Design the seal between the drone's battery socket and the cover above it. Rain and wash water run over this cover, and the electronics lie underneath.

All sizes are centred on the socket. Its neck is 52 × 37 mm with 2 mm corners and rises through a window of 53.6 × 38.6 mm in the cover. Round the neck the socket has a flat flange, 60 × 45 mm with 6 mm corners. With the cover screwed down, its flat underside lies 1.6 mm above the flange.

The cover comes off for service and must not take the seal with it. The plastic cover is thin and shouldn't be pushed up hard. We need 2,000 a year.

A thin cover can't press a solid rubber ring evenly, so the seal has to be soft. I choose self-adhesive closed-cell foam, which blocks water even when it is only lightly squeezed. It sticks to the socket's flange and stays there when the cover is lifted.

The foam is 2.4 mm thick. In the 1.6 mm gap it is squeezed by 0.8 mm, a third of its thickness, so it still touches if the cover sits a few tenths high.

The outline follows the flange, 60 × 45 mm. The opening is 52.4 × 37.4 mm, 0.2 mm clear of the neck all round, so that the ring drops on without rucking. That leaves a band 3.8 mm wide, of which the cover's edge presses 3.2 mm. It is a flat shape, cut in one stroke on a steel-rule die.

CAD program (build123d, mm):

```python
"""Socket seal. The socket's centre lies at x = 0, y = 221.5, and the flange's face at z = 0."""

import math
from build123d import *

GASKET = 2.4
SOCKET_TOP_SIZE = (26, 203, 240)
Z = Vector(0, 0, 1)
CUT = Mode.SUBTRACT


def tan(degrees):
    return math.tan(math.radians(degrees))


def rect(x0, x1, y0, y1):
    return [(x0, y0), (x1, y0), (x1, y1), (x0, y1)]


def inset(points, by):
    """A polygon with each side moved inward."""
    turn = math.copysign(1, sum(a[0] * b[1] - a[1] * b[0] for a, b in zip(points, points[1:] + points[:1])))
    moved = []
    for before, p, after in zip(points[-1:] + points[:-1], points, points[1:] + points[:1]):
        m, n = (Z.cross(Vector(*b[:2]) - Vector(*a[:2])).normalized() * turn for a, b in ((before, p), (p, after)))
        q = Vector(*p[:2]) + (m + n) * (by / (1 + m.dot(n)))
        hollow = m.cross(n).Z * turn < 0
        moved.append((q.X, q.Y, *(max(r + (by if hollow else -by), 0.3) for r in p[2:])))
    return moved


def outline(points, z=0.0):
    """A closed wire through (x, y) corners; (x, y, r) is a corner with that radius."""
    runs, edges = [], []
    for before, p, after in zip(points[-1:] + points[:-1], points, points[1:] + points[:1]):
        corner = Vector(*p[:2], z)
        m, n = ((Vector(*q[:2], z) - corner).normalized() for q in (before, after))
        half, r = math.radians(m.get_angle(n)) / 2, p[2] if len(p) > 2 else 0
        runs.append((corner + m * (r / math.tan(half)), corner + (m + n).normalized() * (r / math.sin(half) - r) if r else None, corner + n * (r / math.tan(half))))
    for (a, middle, b), following in zip(runs, runs[1:] + runs[:1]):
        if middle is not None:
            edges.append(Edge.make_three_point_arc(a, middle, b))
        if (following[0] - b).length > 1e-6:
            edges.append(Edge.make_line(b, following[0]))
    return Wire(edges)


def radiused(points, r):
    return [(*p[:2], r) for p in points]


def prism(points, z0, z1, draft=0.0, on=Plane.XY):
    """A polygon drawn at z0 and extruded to z1, narrowing by the draft (widening, if that is negative)."""
    if not draft:
        return on * Solid.extrude(Face(outline(points, z0)), Z * (z1 - z0))
    return on * Solid.make_loft([outline(points, z0), outline(inset(points, abs(z1 - z0) * tan(draft)), z1)], ruled=True)


GASKET_W = 4


def socket_top(grow):
    half, front, back = SOCKET_TOP_SIZE
    return radiused(rect(-half - grow, half + grow, front - grow, back + grow), 2 + grow)


with BuildPart() as seal:
    add(prism(socket_top(GASKET_W), 0, GASKET))
    add(prism(socket_top(0.2), 0, GASKET), mode=CUT)

result = seal.part
```
